- Removable side wall of a control cabinet, and its only air inlet. A fan elsewhere draws out an estimated 100 m³/h.
- Opening: 660 mm wide, 515 high, in a welded frame. Datum: its middle.
- Four M5 threads on welded tabs, at ±313 and ±240.5 mm. Welding may put them off by a few tenths.
- A filter mat, 524 x 246 mm, is stuck to the inside. Its centre is 15 mm toward the rear and 108 mm below the middle.
- The nearest equipment stands about 100 mm behind the panel.
- Learners brush past it; edges must be safe to handle.
- Dry room. 60 a year.

The panel is a flat sheet with many equal openings, which suits a turret punch: one standard rectangular tool makes them all, one hit each, where a laser would pierce and trace every one.

I use 1.5 mm DC01, 657 x 512 mm, which leaves 1.5 mm to the frame on each side. The corner holes are 6.6 mm, so M5 screws can sit 0.8 mm off centre, and their button heads still cover the holes.

There are 340 vents of 15 x 8 mm, in 20 columns and 17 rows. The field is 509 x 232 mm, so the mat overlaps it by at least 7 mm all round. Open area is 340 x 120 = 40,800 mm², and 100 m³/h passes at 0.7 m/s. Strips of 11 and 6 mm remain between the vents.

The edges are brushed round before powder coating.

CAD program (FreeCAD, mm):

```python
"""Vent panel."""

import FreeCAD as App
import Part
from FreeCAD import Vector


def corners(u, v):
    return [(u, v), (-u, v), (-u, -v), (u, -v)]


TUBE = 40
FRONT = -400
BACK = 340
FLOOR_Z = 200
SHELF_Z = 755
SPAN_Y = BACK - FRONT - 2 * TUBE
SPAN_Z = SHELF_Z - TUBE - FLOOR_Z
PANEL_T = 1.5
PANEL_GAP = 1.5
TAB_HOLE = 17
WIDE_HOLE = 6.6
VENT_HOLE, VENT_PITCH, VENT_COUNT, VENT_AT = (15, 8), (26, 14), (20, 17), (-15, -108)


def panel_screws(span):
    return corners(span / 2 - TAB_HOLE, SPAN_Z / 2 - TAB_HOLE)


def panel_blank(span):
    width = span - 2 * PANEL_GAP
    height = SPAN_Z - 2 * PANEL_GAP
    return Part.makeBox(width, height, PANEL_T, Vector(-width / 2, -height / 2, 0))


blank = panel_blank(SPAN_Y)
screws = [
    Part.makeCylinder(WIDE_HOLE / 2, PANEL_T + 2, Vector(x, y, -1))
    for x, y in panel_screws(SPAN_Y)
]

# low corner of the first vent
vent_x = VENT_AT[0] - (VENT_COUNT[0] - 1) * VENT_PITCH[0] / 2 - VENT_HOLE[0] / 2
vent_y = VENT_AT[1] - (VENT_COUNT[1] - 1) * VENT_PITCH[1] / 2 - VENT_HOLE[1] / 2
vents = [
    Part.makeBox(
        VENT_HOLE[0], VENT_HOLE[1], PANEL_T + 2,
        Vector(vent_x + i * VENT_PITCH[0], vent_y + j * VENT_PITCH[1], -1),
    )
    for i in range(VENT_COUNT[0])
    for j in range(VENT_COUNT[1])
]
panel = blank.cut(Part.makeCompound(screws + vents))

result = panel
Part.show(result)
```
